A tilting flight camera hangs between two upright walls in the nose of a racing quadcopter. This part is one wall; 10,000 are needed a year.

Datum: y forward from the aircraft's centre, height from the lower plate's top face, in mm.

- It stands between two plates, each 2 thick, with 35 between them.
- Their slots are 7 x 1.7 with round ends, at y 44 and 68.5 below, 42.5 and 67.5 above. The wall must fit without rattle.
- Standoffs 5 in diameter stand at y 33 and 77, in line with the wall.
- The camera turns on an M2 screw at y 61.5, height 18, which clamps the wall with 250 N.
- A lug on the camera's carrier projects 1.3 into the wall's plane. When level, its back is 5.5 ahead of the pivot, its top 1.6 above it and its foot 5 below it.
- The wall must stop that lug at level and at 40° up.

The slots are 1.7 mm wide, so I use 1.5 mm carbon-reinforced phenolic sheet, routed. The wall runs from y = 36.5 to 73.5 mm, which leaves 1 mm to each standoff.

Four tabs, 6.2 mm long and 2 mm high, end flush with the plates. The slots' round ends leave 6.1 mm at the tab's faces, so the corners bite by 0.05 mm at each end. A round relief beside each tab lets the shoulders seat flat, and a 0.3 mm chamfer leads the tab in.

The front notch has two upright edges. The lower one is 5.5 mm ahead of the pivot and meets the lug's back at level. At 40° the lug's top corner has moved to 5.5 cos 40° − 1.6 sin 40° = 3.2 mm ahead, so the upper edge stands there.

The pivot hole is 2.2 mm. A rear notch, an arch between the feet and three short slits complete the outline.

The part in OpenSCAD (millimetres):

```openscad
// Camera side plate, drawn flat: x is the brief's y, and y is the height.

$fn = 96;
eps = 0.01;

PLATE_T = 2;
THIN_T = 1.5;
M2_HOLE = 2.2;
RELIEF_R = 0.6;  // corner relief beside a tab
LEAD_IN = 0.3;  // chamfer on a tab's end
STANDOFF_L = 35;
TAB_L = 6.2;
LOWER_TABS = [44, 68.5];
UPPER_TABS = [42.5, 67.5];
SIDE_REAR = 36.5;
SIDE_FRONT = 73.5;
// the two upright edges of the front notch, which stop the carrier's lug
NOTCH_LOW = 67;
NOTCH_HIGH = 64.7;
// corners: x, y, radius
SIDE_FRONT_EDGE = [[SIDE_FRONT, 4, 1], [NOTCH_LOW, 11, 2], [NOTCH_LOW, 18, 2], [NOTCH_HIGH, 21, 2], [NOTCH_HIGH, 27, 3], [SIDE_FRONT, 32.5, 1]];
SIDE_REAR_EDGE = [[SIDE_REAR, 32.5, 1], [40, 27.5, 2], [40.3, 20.5, 1.5], [43.7, 19.5, 1.5], [43.7, 14, 2], [SIDE_REAR, 5, 1]];
SIDE_ARCH = [[50.5, 0, 0], [50.5, 9, 1], [59.5, 12, 1], [59.5, 0, 0]];  // between the feet
SIDE_SLITS = [[46.5, 21.7, 4.5, 130], [49.3, 24, 5, 112], [52.2, 27.5, 5.5, 102]];  // x, y, length, angle
SLIT_W = 1.2;
// so far forward that at full tilt a 14 mm lens barrel passes the top plate's edge
PIVOT_Y = 61.5;
PIVOT_UP = 18;

outline = concat(
    [[SIDE_REAR, 0, 0]], SIDE_ARCH, [[SIDE_FRONT, 0, 0]], SIDE_FRONT_EDGE,
    [[SIDE_FRONT, STANDOFF_L, 0], [SIDE_REAR, STANDOFF_L, 0]], SIDE_REAR_EDGE
);

function xy(corner) = [corner[0], corner[1]];
function unit(v) = v / norm(v);

// The arc that rounds corner p, on the way from a to b.
function corner_arc(a, p, b, r) =
    let (
        u = unit(a - p),
        v = unit(b - p),
        half = acos(u * v) / 2,
        centre = p + unit(u + v) * r / sin(half),
        start = p + u * r / tan(half) - centre,
        from = atan2(start[1], start[0]),
        sweep = (cross(u, v) < 0 ? 1 : -1) * (180 - 2 * half),
        steps = max(2, ceil($fn * abs(sweep) / 360))
    )
    [for (i = [0:steps]) centre + r * [cos(from + sweep * i / steps), sin(from + sweep * i / steps)]];

// A polygon with a radius of its own at each corner.
module rounded(corners) {
    n = len(corners);
    polygon([
        for (i = [0:n - 1])
            let (p = xy(corners[i]), r = corners[i][2])
            each r > 0
                ? corner_arc(xy(corners[(i + n - 1) % n]), p, xy(corners[(i + 1) % n]), r)
                : [p]
    ]);
}

// A tab that stands up from y = 0, with a lead-in at its end.
module tab(width, length) {
    polygon([
        [-width / 2, -eps],
        [width / 2, -eps],
        [width / 2, length - LEAD_IN],
        [width / 2 - LEAD_IN, length],
        [-width / 2 + LEAD_IN, length],
        [-width / 2, length - LEAD_IN]
    ]);
}

module at_tabs() {
    for (x = LOWER_TABS) translate([x, 0]) rotate(180) children();
    for (x = UPPER_TABS) translate([x, STANDOFF_L]) children();
}

module slit(length, width) {
    hull()
        for (side = [-1, 1])
            translate([side * (length - width) / 2, 0]) circle(width / 2);
}

linear_extrude(THIN_T)
    difference() {
        union() {
            rounded(outline);
            at_tabs() tab(TAB_L, PLATE_T);
        }
        at_tabs()
            for (side = [-1, 1])
                translate([side * (TAB_L / 2 + RELIEF_R), 0]) circle(RELIEF_R);
        for (s = SIDE_SLITS)
            translate([s[0], s[1]]) rotate(s[3]) slit(s[2], SLIT_W);
        translate([PIVOT_Y, PIVOT_UP]) circle(M2_HOLE / 2);
    }
```
